Job: close the bottom of a counterweight box and carry the loose steel plates stacked in it. 60 a year.

- The box is a steel tube, 120 × 200 mm outside with 4 mm walls and 10 mm outer corners. It stands on this part and is joined to it for good. One of its 200 mm sides lies flat against the carriage that bears it, so nothing may stand out there, from the tube or from this part.
- The loose plates lie flat on this part and clear the tube's walls by 1 mm.
- Two M6 threaded rods hold the stack and the lid. They rise from −20/−78 and 20/78 mm, measured from the box's centre, short side first. There must be no nuts underneath.
- The stack weighs 125 N. Take four times that when the weight meets its stop.
- It may reach up to 25 mm below the tube.
- Its own mass counts as useful counterweight.
- Visible, indoors.

Strength asks for almost nothing: 500 N on a 10 mm plate that spans 112 mm gives about 2 MPa. The rods decide the thickness. With no nuts allowed below, their M6 threads must be in the plate, and 10 mm gives them over one and a half diameters.

The extra steel is not wasted, since the plate's 1.9 kg replaces loose ballast.

Mild steel matches the tube and welds to it. The outline repeats the tube's outside, 120 × 200 mm with 10 mm corners, so the box looks like one piece after coating. The outline is laser-cut. The two rod holes are drilled 5 mm and tapped through, because a laser-cut hole half as wide as the plate is thick is often too tapered for a clean M6 thread.

A square upper edge would leave no place for the weld. The plate is flush with the tube, so a fillet can't lie outside, and one inside would lift the stack, which clears the walls by only 1 mm. So the plate has a 2 mm × 45° bevel all round its upper edge, and the inner half of the tube's wall stands on the flat beside it. The seam is welded there from outside and ground flush, which also keeps it clear of the carriage.

The part in FreeCAD (millimetres):

```python
"""Weight floor."""

import FreeCAD as App
import Part
from FreeCAD import Vector

WEIGHT_X = 120
WEIGHT_Y = 200
WEIGHT_CORNER = 10
WEIGHT_PLATE_T = 10
WEIGHT_BEVEL = 2  # takes the weld to the tube, which is ground flush
TIE_RODS = [(-20, -78), (20, 78)]

# M6, tapped through
WEIGHT_FLOOR_HOLES = [Part.makeCylinder(6 / 2, WEIGHT_PLATE_T, Vector(x, y, 0)) for x, y in TIE_RODS]

part = Part.makeBox(WEIGHT_X, WEIGHT_Y, WEIGHT_PLATE_T, Vector(-WEIGHT_X / 2, -WEIGHT_Y / 2, 0))
corners = [e for e in part.Edges if abs(e.CenterOfMass.z - WEIGHT_PLATE_T / 2) < 0.01]
part = part.makeFillet(WEIGHT_CORNER, corners)
top = [e for e in part.Edges if e.CenterOfMass.z > WEIGHT_PLATE_T - 0.01]
part = part.makeChamfer(WEIGHT_BEVEL, top)
part = part.cut(WEIGHT_FLOOR_HOLES)

result = part
Part.show(result)
```
